This shaft carries torque from a gearbox inside a robot's hull to the track sprocket outside. Positions are from the robot's centre plane. The gearbox's hollow output, 35 mm bore with a 10 mm keyway, spans 116 to 211 mm. Two ball bearings, 35 x 72 x 17, start at 212 and 272 mm. A 35 mm bore sleeve fills 289 to 305 mm, and the sprocket hub, also 35 mm bore with a 10 mm keyway, spans 305 to 441 mm and must be held endwise from its outer end. Peak torque is 215 N m at up to 100 rpm; the belt pulls sideways with up to 2,600 N at 380 mm. The outer end works in water and grit. Build rate: 200 a year.

The sprocket overhangs the outer bearing by about 99 mm, so bending governs: 2,600 N × 99 mm = 257 N m. On 35 mm diameter that is 61 MPa, and with 26 MPa of torsion about 76 MPa combined, an easy load for C45.

The shaft is turned from bar and zinc-plated. A 44 mm collar fills the 43 mm between the bearings and bears on their inner rings only. Everything outboard stacks against it: bearing, sleeve, hub. An M12 thread in the end takes a bolt and washer. The shaft stops at 440 mm, 1 mm inside the hub's end, so the washer clamps the hub and not the shaft.

Two milled seats, 5 mm deep, take 10 x 8 x 70 keys. At peak torque a key presses on the hub with 12,300 N over 60 x 3 mm, or 68 MPa.

CAD program (CadQuery, mm):

```python
"""Sprocket shaft."""

import cadquery as cq

PITCH = {3: 0.5, 4: 0.7, 5: 0.8, 6: 1.0, 8: 1.25, 10: 1.5, 12: 1.75, 16: 2.0}  # ISO metric coarse
CORE = {3: 2.5, 4: 3.3, 5: 4.2, 6: 5.0, 8: 6.8, 10: 8.5, 12: 10.2, 16: 14.0}  # tap drills
B6207 = (35, 72, 17)
INNER_BEARING_X = 212
OUTER_BEARING_X = 272
SHAFT_IN = 120
SHAFT_OUT = 440
DRIVE_KEY, DRIVE_KEYS_X = (10, 8, 70, 5), (165, 385)  # DIN 6885 width, height, length, depth in the shaft
END_THREAD = 26


def tapped(body, size, depth):
    """Blind thread in the top face, drilled two and a half pitches deeper."""
    return body.faces(">Z").workplane().cboreHole(CORE[size], size, depth, depth + 2.5 * PITCH[size])


def key_seats(key, plane, points):
    """DIN 6885 form A: along the plane's y."""
    return cq.Workplane(plane).pushPoints(points).slot2D(key[2], key[0], 90).extrude(key[1])


r = B6207[0] / 2
part = (
    cq.Workplane("XZ")
    .polyline([
        (0, SHAFT_IN),
        (r, SHAFT_IN),
        (r, INNER_BEARING_X + B6207[2]),
        (22, INNER_BEARING_X + B6207[2]),
        (22, OUTER_BEARING_X),
        (r, OUTER_BEARING_X),
        (r, SHAFT_OUT),
        (0, SHAFT_OUT),
    ])
    .close()
    .revolve(360, (0, 0), (0, 1))
    .faces("<Z or >Z")
    .edges()
    .chamfer(1)
)
part = tapped(part, 12, END_THREAD)
part = part.cut(key_seats(DRIVE_KEY, cq.Plane.named("YZ", (r - DRIVE_KEY[3], 0, 0)), [(0, x) for x in DRIVE_KEYS_X]))

result = part
```
